Job: close the gap between a robot joint's housing and the flange that turns inside it, against dust and splashed water (IP54).

- Housing bore: 111.0 mm diameter, machined aluminium.
- Flange: 110.6 mm diameter, in one piece, with a groove 2.1 mm wide and 107.0 mm in floor diameter.
- An O-ring of 1.5 mm cord lies on the groove's floor and is to push this part outward against the bore.
- The flange turns at up to 180°/s, 360° each way, many times an hour for years, without added grease.
- Drag must stay low and even, as the joint also senses contact.
- The part goes on over the flange's 110.6 mm edge, and must not cut the O-ring as it does.
- Three per arm, 9,000 a year.

The surface speed is only π × 0.0555 = 0.17 m/s, but the ring runs dry and must not stick and slip. PTFE does that, and the O-ring supplies the spring that PTFE lacks. Plain PTFE would wear away long before the years asked; a filler cuts its wear a hundredfold or more. The filler must be aromatic polyester, as glass or bronze would score the aluminium bore.

Its outside is the bore's own 111.0 mm. A 0.8 mm wall leaves 1.2 mm between ring and groove floor, which squeezes the 1.5 mm cord by 20 %. The ring is 2.0 mm wide, 0.1 mm less than the groove.

To pass the flange's edge, the 109.4 mm bore must stretch by 1.1 %. The thin wall allows that without a split, which would leak. After fitting, the ring is sized back to diameter.

The O-ring stands at 107.0 + 2 × 1.5 = 110.0 mm, below the flange's 110.6 mm edge, so the stretched ring passes over it and closes down on it. It must stay stretched until it lies over the groove. Both ends of the bore open at 20° over 0.5 mm, which blunts the corners beside the cord, whichever way round the ring is fitted; but they open only to 109.8 mm, too little to slide a slack ring over the O-ring. Rings are turned and parted off a sleeve of the filled PTFE.

The model, in CadQuery:

```python
"""Large slide ring. Lies in the output flange's groove, where an O-ring presses it into the housing's bore"""

import math
import cadquery as cq

GLIDE = (1.9, 2.1, 0.8, 1.5)  # seal of a turning seam: its groove above the face, the groove's width, the PTFE ring's wall, the cord of the O-ring under it
GLIDE_LEAD = (0.5, 20)  # lead-in for that O-ring at both ends of the PTFE ring's bore: length, angle

gear = (55, 34)
cavity = gear[0] + 0.5

bore, top, (lead, angle) = cavity - GLIDE[2], GLIDE[1] - 0.1, GLIDE_LEAD
mouth = bore + lead * math.tan(math.radians(angle))

result = (
    cq.Workplane("XZ")
    .polyline([(mouth, 0), (cavity, 0), (cavity, top), (mouth, top), (bore, top - lead), (bore, lead)])
    .close()
    .revolve(360, (0, 0, 0), (0, 1, 0))
)
```
